- The surface on which an operator lays a garment panel before a clamp comes down on it. It should show clearly where to load.
- Bonded on a stainless feed plate that runs, from the needle's loading position, from x -56 to 356 and y -238 to 50 mm.
- The plate's window, 190 x 94 mm with R2 corners and centred at x 142, y -140, must stay open for strips, needle and laser. So must its 12 mm hole at x 0, y 0.
- With the clamp down, the clamp's frame stops 2 mm above the plate, and two cable ties round its edge reach 0.7 mm lower, at x 271 to 288 and y -170 and -110. The cloth, up to 1 mm thick, must lie there without being squeezed.
- Moves with the feed, so weight counts.
- Cloth slides over it all day.
- 200 a year.

Of the 2 mm under the frame, the cloth needs one, so the sheet may be 1 mm thick. Phenolic laminate is stiff and flat at that thickness, wears well under cloth and comes in a pale green that stands out from the steel round it. It also weighs about a fifth of a steel sheet of the same size.

Under the two cable ties an unbroken sheet would leave only 2 - 0.7 - 1 = 0.3 mm and squeeze the cloth. So it has a slot of 22 x 6 mm right through under each tie, long in x and centred at x 279.5, y -170 and -110, with R2 corners. The cloth has 2 - 0.7 = 1.3 mm there.

The sheet is 368 x 238 mm. That leaves a steel border of 20 to 26 mm, so the laminate's edge stays inside the plate's and is not knocked. Its corners have R3.

The window repeats the plate's 190 x 94 mm exactly, so there is one clean edge for the clamp's strips to pass, and the 12 mm hole lies over the plate's own. A router with a 3 mm cutter gives outline and openings from one file without a die, where a laser would char the resin and leave soot that marks the cloth, and the piece needs no holes for screws, as it is bonded.

CAD program (CadQuery, mm):

```python
"""Template."""

import cadquery as cq

FEED_PLATE_Z = 0.55
FEED_PLATE_T = 1.5
POCKET_WINDOW = (95, 47)
TEMPLATE, TEMPLATE_T = (-36, 332, -212, 26), 1
POCKET_AT = (142, -140)
TIES_AT, TIE_SLOT = [(279.5, -170), (279.5, -110)], (11, 3)  # the clamp's cable ties, and half sizes of the slot under each

low = FEED_PLATE_Z + FEED_PLATE_T


def panel(x0, x1, y0, y1, radius):
    return (
        cq.Workplane("XY", origin=((x0 + x1) / 2, (y0 + y1) / 2, low))
        .rect(x1 - x0, y1 - y0)
        .extrude(TEMPLATE_T)
        .edges("|Z")
        .fillet(radius)
    )


def pocket_windows(halves=POCKET_WINDOW):
    """The opening under the pocket, and the datum hole that takes the needle in the loading corner."""
    (x, y), (dx, dy) = POCKET_AT, halves
    datum = cq.Workplane("XY", origin=(0, 0, low)).circle(12 / 2).extrude(TEMPLATE_T)
    return panel(x - dx, x + dx, y - dy, y + dy, 2).union(datum)


template = panel(*TEMPLATE, 3).cut(pocket_windows())
for x, y in TIES_AT:  # room for the cloth under the ties
    template = template.cut(panel(x - TIE_SLOT[0], x + TIE_SLOT[0], y - TIE_SLOT[1], y + TIE_SLOT[1], 2))

result = template
```
